Upper closure of a dry motor housing in a pool robot, at 3 m depth (0.03 MPa); 50,000 a year. Heights count from the joint, radii from the motor axis. Below: a flange of 57.5 mm radius with a 104 × 3 O-ring, a 99.7 mm bore, six 2.9 mm screws at radius 59.5 from 15°, and a 5.6 mm locating hole round the screw at 75°. Inside: an 87 mm motor plate with its top at 21.6, shedding 10 W upward, four screws at radius 34 from 45°, two M3 heads 25 apart along x, a 13 mm pilot up to 23.1, and a 3.17 mm shaft needing two 9 × 3 lip seals below the rotor at 31.8. Above: six 6.4 mm bosses at radius 70 from 30°, ending at 19 (13 at 90°). A 14.4 mm sensor spigot enters from the +x side at 13, shouldered at 47.2. Rocker trunnions, 3 mm thick, at (−52, ±10, 32) must not drop.

No screw may open a path into the dry side. The motor plate's screws therefore end in closed bosses, and the motor's screw heads sit in closed pockets. The housing screws stand outside the O-ring.

ABS is injection moulded, and the sensor can be cemented into it. Walls are 3 mm. The top is 2.4 mm, to pass heat from the plate. Taken alone, with 45.2 mm radius and simply supported edges, it sees 1.25 × 0.03 × 45.2² / 2.4² = 13 MPa.

A central tower holds both lip seals and centres the motor's pilot, so shaft and seals share one axis. It ends at 31.1 mm, 0.7 mm below the rotor.

Six hollow posts on arms meet the upper bosses, with their screws driven from below. The short post at 90° allows only one position. A hollow dowel round one housing screw does the same at the joint. Two tongues reach up under the rocker's trunnions and keep them in their lugs.

CAD program (CadQuery, mm):

```python
"""Pod lid. The joint, from which the brief counts heights, lies at z = 104 here."""

import math
import cadquery as cq

DRAFT, RIB_DRAFT = 1.0, 0.6
PILOT, SCREW_HOLE, BOSS = 2.3, 3.2, 6.4  # for 2.9 thread-forming screws
POST_R, POST_Z, POST_START = 70, 123, 30
POSTS = [(angle, POST_Z - 6 * (angle == 90)) for angle in range(POST_START, 360, 60)]
CATCH_X = -52
CATCH_Z = 136
CATCH_T = 3
CATCH_LUG_Y = 10
POD_Z, POD_R, POD_WALL, POD_DRAFT = 12, 49.5, 3, 0.85
JOINT_Z = 104
FLANGE_R = 57.5
SHOULDER_W, DOWEL_D, DOWEL_L = 2, 5.4, 1.5
POD_SCREW_R, POD_SCREW_START = 59.5, 15
LID_Z, LID_TOP_T, DRUM_R = 128, 2.4, 48.6
SENSOR_Z = 117
SENSOR_SEAT = 47.2
SENSOR_SPIGOT = 14.4
MOTOR_SCREW_PITCH = 25
MOTOR_PILOT = 13
PLATE_T = 1.5
PLATE_SCREW_R = 34
PLATE_SCREW_START = 45
PLATE_TOP = LID_Z - LID_TOP_T
MOTOR_Z = PLATE_TOP - PLATE_T
LIP_SEAL_D, LIP_SEAL_T, LIP_SEAL_Z = 9, 3, 128.5


def tan(degrees):
    return math.tan(math.radians(degrees))


def polar(radius, degrees):
    return radius * math.cos(math.radians(degrees)), radius * math.sin(math.radians(degrees))


def turned(*corners):
    """Half section through (r, z) corners, revolved about z."""
    return cq.Workplane("XZ").polyline(corners).close().revolve(360, (0, 0, 0), (0, 1, 0))


def post(diameter, z0, z1, angle=RIB_DRAFT):
    """A round boss or core pin with that diameter at z0."""
    tip = diameter / 2 - abs(z1 - z0) * tan(angle)
    return turned((0, z0), (diameter / 2, z0), (tip, z1), (0, z1))


def deep_pilot(diameter, mouth, end):
    """The hole for a thread-forming screw, on a pin with draft."""
    return post(diameter + 0.1, mouth, end, 0.55)


def rib(x0, x1, y0, y1, z0, z1, angle=RIB_DRAFT):
    """A rib with that section at z0, wider at its low end: draft is positive on the way up, negative on the way down."""
    height = abs(z1 - z0)
    grow = 2 * height * tan(-angle) if z1 < z0 else 0
    return (
        cq.Workplane("XY", origin=((x0 + x1) / 2, (y0 + y1) / 2, min(z0, z1)))
        .rect(x1 - x0 + grow, y1 - y0 + grow)
        .extrude(height, taper=abs(angle))
    )


def pod_radius(z):
    """Outside the pod's wall, above its shoulder."""
    return POD_R + SHOULDER_W + (z - POD_Z) * tan(POD_DRAFT)


def drum(inset):
    r, top = DRUM_R - inset, LID_Z - LID_TOP_T * inset / POD_WALL
    body = turned((0, JOINT_Z), (r, JOINT_Z), (r - (top - JOINT_Z) * tan(DRAFT), top), (0, top))
    return body.faces(">Z").edges().fillet(max(1.5 - inset, 0.5))


def sensor_port():
    """Hole and spot face for the water sensor, in the side of the lid."""
    r = SENSOR_SPIGOT / 2 + 0.05
    port = turned((0, DRUM_R - 5), (r, DRUM_R - 5), (r, SENSOR_SEAT), (9, SENSOR_SEAT), (9.1, 52), (9.1, 130), (0, 130))
    return port.rotate((0, 0, 0), (0, 1, 0), 90).translate((0, 0, SENSOR_Z))


def around(tool, radius, count, start=0):
    """Copies of a tool, evenly spaced on a circle about z."""
    places = cq.Workplane("XY").polarArray(radius, start, 360, count)
    return places.eachpoint(lambda loc: tool.val().moved(loc))


def at_pod_screws(tool):
    return around(tool, POD_SCREW_R, 6, POD_SCREW_START)


def at_motor_screws(tool):
    return around(tool, MOTOR_SCREW_PITCH / 2, 2)


def at_plate_screws(tool):
    return around(tool, PLATE_SCREW_R, 4, PLATE_SCREW_START)


flange = JOINT_Z + POD_WALL
lugs = (
    cq.Workplane("XY", origin=(0, 0, JOINT_Z))
    .circle(FLANGE_R)
    .extrude(POD_WALL)
    .polarArray(POD_SCREW_R - 3, POD_SCREW_START, 360, 6)
    .slot2D(6 + 9, 9)
    .extrude(POD_WALL)
    .polarArray(POST_R - 10, POST_START, 360, 6)
    .slot2D(20 + 13, 13)
    .extrude(POD_WALL)
)
part = drum(0).union(lugs)

# a hollow dowel, so that the base closes one way only
x, y = polar(POD_SCREW_R, POD_SCREW_START + 60)
part = part.union(post(DOWEL_D, JOINT_Z, JOINT_Z - DOWEL_L, 5).translate((x, y, 0)))
part = part.cut(post(SCREW_HOLE, JOINT_Z, JOINT_Z - DOWEL_L, 0).translate((x, y, 0)))

part = part.union(at_pod_screws(post(BOSS + 0.4, flange, flange + 8)))
part = part.cut(at_pod_screws(deep_pilot(PILOT, JOINT_Z, flange + 8)))

# hollow posts that hang the pod from the crown
for angle, seat in POSTS:
    outside = post(11.6, flange, seat + 1, DRAFT).union(
        rib(DRUM_R - POST_R - 1.5, -4.5, -1.2, 1.2, flange, seat - 1)
    )
    inside = (
        post(7.6, JOINT_Z, seat - 2, DRAFT)
        .union(post(SCREW_HOLE, seat - 3, seat, 0))
        .union(post(BOSS + 0.3, seat, seat + 1, -15))
    )
    part = part.union(outside.translate((POST_R, 0, 0)).rotate((0, 0, 0), (0, 0, 1), angle))
    part = part.cut(inside.translate((POST_R, 0, 0)).rotate((0, 0, 0), (0, 0, 1), angle))

# two tongues that keep the catch in its lugs
for y in (CATCH_LUG_Y, -CATCH_LUG_Y):
    web = rib(-1.6, -CATCH_X - DRUM_R + 4, -1, 1, LID_Z - 2, flange - 0.5, -RIB_DRAFT)
    tongue = rib(-1.3, 1.3, -0.9, 0.9, CATCH_Z - CATCH_T / 2 - 0.1, LID_Z - 2, -RIB_DRAFT)
    part = part.union(web.translate((CATCH_X, y, 0))).union(tongue.translate((CATCH_X, y, 0)))

part = part.cut(drum(POD_WALL))

# closed pockets for the heads of the motor screws, and closed bosses for the motor plate: no screw passes through the wall
part = part.union(at_motor_screws(post(10.6, LID_Z, PLATE_TOP + 4.8, 0)))
part = part.cut(at_motor_screws(post(6.6, PLATE_TOP, PLATE_TOP + 2.8, 0)))
part = part.union(at_plate_screws(post(BOSS + 0.4, LID_Z, PLATE_TOP + 9.2)))
part = part.cut(at_plate_screws(post(PILOT, PLATE_TOP, PLATE_TOP + 7.2, 0)))

# spigot into the base, seat of the motor's pilot and seal housing
r = pod_radius(JOINT_Z - 2.8) - POD_WALL - 0.2
part = part.union(
    turned((r - 1.85, JOINT_Z), (r - 1.85, JOINT_Z - 2.8), (r - 0.55, JOINT_Z - 2.8), (r, JOINT_Z - 2), (r, JOINT_Z))
)
top, seat = LIP_SEAL_Z + 2 * LIP_SEAL_T + 0.6, MOTOR_Z + 3.2
part = part.union(
    turned((0, LID_Z), (8.55, LID_Z), (8.5, LIP_SEAL_Z + 0.4), (7.3, LIP_SEAL_Z + 1.4), (7.2, top), (0, top))
)
bore, pilot = LIP_SEAL_D / 2, MOTOR_PILOT / 2 + 0.05
part = part.cut(
    turned(
        (0, PLATE_TOP),
        (pilot + 0.4, PLATE_TOP),
        (pilot, PLATE_TOP + 0.4),
        (pilot, seat),
        (2.2, seat),
        (2.2, LIP_SEAL_Z),
        (bore - 0.03, LIP_SEAL_Z),
        (bore + 0.03, top - 0.5),
        (bore + 0.4, top),
        (0, top),
    )
)
part = part.cut(sensor_port())

result = part
```
